Over the circuit board of a robot's wrist joint lies a cover that carries an angle sensor and the anchor of the joint's wires. Datum: the joint's axis; angles from the plug side.

- Support: three M3 studs at radius 30, at 55°, 180° and 305°.
- Wire anchor: a soft bush with a 7 mm neck on the axis, made for 1.5 mm sheet. The wires come up there with terminals fitted, together up to 7.5 mm across, while their own bundle is under 6 mm.
- Sensor below: two M2 screws, 15.5 mm out along 85° and 5.5 mm to each side. Its guide bush, a closed ring with a bore of 8.5 mm and 12.5 mm outside, lies round the axis against the plate; the wires come up through it.
- Keep clear: an encoder head at −110°, 22 mm wide, from radius 11.5 out; a solenoid at 135°, 11 mm wide, from radius 19 out; the board's plugs, beyond 12 mm on the 0° side, which are fitted by hand.
- 6,000 a year.

Everything asked for lies in one plane, so this is a flat stamping. Aluminium 5052 blanks cleanly and needs no paint inside a closed joint. The bush sets the thickness at 1.5 mm.

The plate starts as a 54 mm disc. It is cut off straight 12 mm from the axis, so that fingers reach the plugs. Three ears, 7.8 mm wide, run out to the studs; the two on the plug side slant back into the disc to leave the plugs open.

The terminals can't pass a 7 mm hole together. An 8 mm window sits 10 mm from the axis, and a 6 mm throat joins it to the hole. The terminals go up through the window, then the wires slip sideways to the middle, where the bush closes round them. Once the sensor is screwed on, its ring bars that way. So the sensor goes over the wires first, as its 8.5 mm bore passes the terminals, and its two screws are put in from above only when the wires lie in the middle.

Two notches, 24 and 12 mm wide, clear encoder head and solenoid by 1 and 0.5 mm a side. Corners are rounded by 0.8 mm or more, which spares the punch.

CAD program (CadQuery, mm):

```python
"""Small cover plate."""

import math
import cadquery as cq

R = 37.5  # housing
GAP = 0.5  # between what turns and what stands
COVER_T = 1.5
PILLAR, PILLARS = 30, (55, 180, 305)
DISC, HEAD_AT = 15, -110  # motor encoder
MAGNET, READER_AT = 9.5, 85  # output encoder
PIN, PIN_AT = 24.5, 135  # brake pin
BRAKE_SIDE = 11
HEAD_OVER, HEAD_WIDE = 3.5, 22  # read head of the motor encoder
READER_OVER, READER_SCREW = 4, (10, 5.5)
BUSH_NECK = 3.5
EAR, ROUND, CHORD, THROAT = 3.9, 27, 12, 6
WINDOW = (10, 8)  # from the axis, diameter
CLEAR = 2.2
CORNER = 0.8


def polar(r, degrees, z=0):
    return r * math.cos(math.radians(degrees)), r * math.sin(math.radians(degrees)), z


# round with three ears, cut back from the plugs
chord_y = math.sqrt(ROUND**2 - CHORD**2)
plate = (
    cq.Workplane("XY")
    .moveTo(CHORD, chord_y)
    .threePointArc((-ROUND, 0), (CHORD, -chord_y))
    .close()
    .extrude(COVER_T)
)
for a, toward in zip(PILLARS, (15, 180, -15)):
    ear = (
        cq.Workplane("XY")
        .center(-5, 0)
        .slot2D(10 + 2 * EAR, 2 * EAR)
        .extrude(COVER_T)
        .rotate((0, 0, 0), (0, 0, 1), toward)
        .translate(polar(PILLAR, a))
    )
    plate = plate.union(ear)

# recesses for the read head and the brake
head = (
    cq.Workplane("XY")
    .center(DISC - HEAD_OVER - 1 + R / 2, 0)
    .rect(R, HEAD_WIDE + 2)
    .extrude(COVER_T)
    .edges("|Z")
    .fillet(1.5)
    .rotate((0, 0, 0), (0, 0, 1), HEAD_AT)
)
brake = (
    cq.Workplane("XY")
    .center(PIN - BRAKE_SIDE / 2 - GAP + R / 2, 0)
    .rect(R, BRAKE_SIDE + 2 * GAP)
    .extrude(COVER_T)
    .rotate((0, 0, 0), (0, 0, 1), PIN_AT)
)
plate = plate.cut(head).cut(brake)

# corners of the outline; the ears' ends lie farther out, the head's recess farther in
plate = (
    plate.edges("|Z")
    .filter(lambda e: 18 < math.hypot(e.Center().x, e.Center().y) < ROUND + 0.1)
    .fillet(CORNER)
)

# the wires' ends pass the window, and slip through the throat to the axis
half = THROAT / 2
neck_x = -math.sqrt(BUSH_NECK**2 - half**2)
window_x = -WINDOW[0] + math.sqrt((WINDOW[1] / 2) ** 2 - half**2)
opening = (
    cq.Workplane("XY")
    .moveTo(neck_x, half)
    .threePointArc((BUSH_NECK, 0), (neck_x, -half))
    .lineTo(window_x, -half)
    .threePointArc((-WINDOW[0] - WINDOW[1] / 2, 0), (window_x, half))
    .close()
    .extrude(COVER_T)
    .edges("|Z")
    .fillet(CORNER)
)
plate = plate.cut(opening)

# screw holes: pillars, output encoder
pillar_holes = (
    cq.Workplane("XY")
    .pushPoints([polar(PILLAR, a)[:2] for a in PILLARS])
    .circle(3.2 / 2)
    .extrude(COVER_T)
)
reader_x = MAGNET - READER_OVER + READER_SCREW[0]
reader_holes = (
    cq.Workplane("XY")
    .pushPoints([(reader_x, -READER_SCREW[1]), (reader_x, READER_SCREW[1])])
    .circle(CLEAR / 2)
    .extrude(COVER_T)
    .rotate((0, 0, 0), (0, 0, 1), READER_AT)
)

result = plate.cut(pillar_holes).cut(reader_holes)
```
